- Back half of a two-plate toggle link in ratchet pliers. The pair works in a 5.2 mm gap; 50,000 a year.
- Datum: the handle pin, 7.88 mm. A 7.38 mm cam sits at (0.6, −22.2).
- A 2 mm pressed dowel at (6.3, −16.5) aligns the front half.
- A pawl on the handle pivots 24.9 mm from the datum. Its sprung tip is 9.2 mm long and 2.2 mm wide, and sweeps from 80° to −27°. It must hold in at least five places between 47° and −10°, and centre itself freely by −25°.
- Closing stop: the jaw's round eye, 8.3 mm radius, centred 18.5 mm from the datum, when jaw pivot, datum and cam make 170°.
- An opening spring, 0.8 mm wire and 4.9 mm outside, hooks on a 2 mm peg at (−5.4, −30.8).
- Loads: 4.6 kN compression in this half; 1.6 kN from the pawl, shared by both.

Teeth, strut and stop can all come from one profile, so this is a 2.5 mm C45 blank. The eyes are shaved and the teeth broached before hardening to about 50 HRC.

Ten teeth at 6.25 degrees on a 17.5 mm radius give nine holding gaps. They are 0.8 mm high. A centred pawl tip reaches in to 15.7 mm, below the tooth roots, so it can only trail past tilted. After the last tooth, at −9 degrees, a deeper notch lets it centre.

Both eyes have a 7.5 mm radius. A horn beside the handle pin has its flank set to meet the jaw's eye at 170 degrees.

This half also has an ear for the spring peg. Its inner face is sunk 0.5 mm over a 6 mm circle to make room for the hook.

The part in CadQuery (millimetres):

```python
"""Link back."""

from math import acos, atan2, cos, degrees, radians, sin
import cadquery as cq


def polar(radius, angle):
    return cq.Vector(radius * cos(radians(angle)), radius * sin(radians(angle)))


def heading(v):
    return degrees(atan2(v.y, v.x))


def tangents(arcs):
    """The straight edges that join arcs (centre, radius), taken anticlockwise; a negative radius is hollow."""
    arcs, lines = [(cq.Vector(centre), r) for centre, r in arcs], []
    for (p, r), (q, s) in zip(arcs, arcs[1:] + arcs[:1]):
        out = polar(1, heading(q - p) - degrees(acos((r - s) / (q - p).Length)))
        lines.append((p + out * r, q + out * s))
    return lines


def contour(arcs):
    """The closed outline of these arcs and their tangents."""
    lines = tangents(arcs)
    start = lines[0][0]
    outline = cq.Workplane("XY").moveTo(start.x, start.y)
    for (_, end), (following, _) in zip(lines, lines[1:] + lines[:1]):
        outline = outline.lineTo(end.x, end.y).tangentArcPoint((following.x, following.y), relative=False)
    return outline.close()


PLATE = 2.5
B = cq.Vector(33.5, 17.5)
C = cq.Vector(49.7, 26.5)
D = cq.Vector(50.5, 4.5)
MAIN_D = 8
CAM_D = 7.5
THROW = 0.25
THROW_ANGLE = 228
E = D + polar(THROW, THROW_ANGLE)
TOGGLE_STOP = 170
BC = (C - B).Length
JAW_EYE_R = 8.3
PEG_D = 2
EAR_R = 2.4
CREST_R, TOOTH_H, TOOTH_PITCH, TEETH, FIRST_TOOTH, TOOTH_R = 17.5, 0.8, 6.25, 10, 47, 0.2
SECTOR = [(polar(CREST_R - TOOTH_H + TOOTH_R if k % 2 else CREST_R - TOOTH_R, FIRST_TOOTH - k * TOOTH_PITCH / 2), -TOOTH_R if k % 2 else TOOTH_R) for k in range(2 * TEETH - 1)]
NOTCH = [((12.5, -13.5), 2), (polar(17.3, -34), -2), (polar(16.4, -17), -1.2)]  # the pawl drops in here when the crimp is done
RATCHET = NOTCH + SECTOR[::-1]
LINK_EYE_R, HORN_L, HORN_R = 7.5, 10.5, 2  # the horn's flank is the toggle's stop
FLANK = heading(E - C) - TOGGLE_STOP + degrees(acos((LINK_EYE_R + JAW_EYE_R) / BC))
HORN = polar(LINK_EYE_R - HORN_R, FLANK) + polar(HORN_L, FLANK - 90)
LINK = [(HORN, HORN_R), ((0, 0), LINK_EYE_R), (E - C, LINK_EYE_R)]
LINK_PEG, DOWEL = E + polar(10.5, -125), cq.Vector(56, 10)  # the dowel keeps the two link plates in line
LINK_EAR = [(E - C + polar(9.1, -149), -1.5), (LINK_PEG - C, EAR_R), (E - C + polar(9.1, -101), -1.5), (E - C, LINK_EYE_R)]
LINK_HOLES = [((0, 0), MAIN_D), (E - C, CAM_D), (DOWEL - C, PEG_D)]
HOOK_SEAT_D, HOOK_SEAT_H = 6, 0.5  # the ear is sunk for the spring's hook


def plate(outline, holes, thickness=PLATE):
    part = outline.extrude(thickness)
    for at, d in holes:
        part = part.cut(cq.Workplane("XY").pushPoints([at]).circle(d / 2).extrude(thickness))
    return part


piece = plate(contour(LINK + LINK_EAR + RATCHET), [*LINK_HOLES, (LINK_PEG - C, PEG_D)])
at = LINK_PEG - C
z = PLATE

seat = cq.Workplane("XY", origin=(at.x, at.y, z)).circle(HOOK_SEAT_D / 2).extrude(-HOOK_SEAT_H)

result = piece.cut(seat)
```
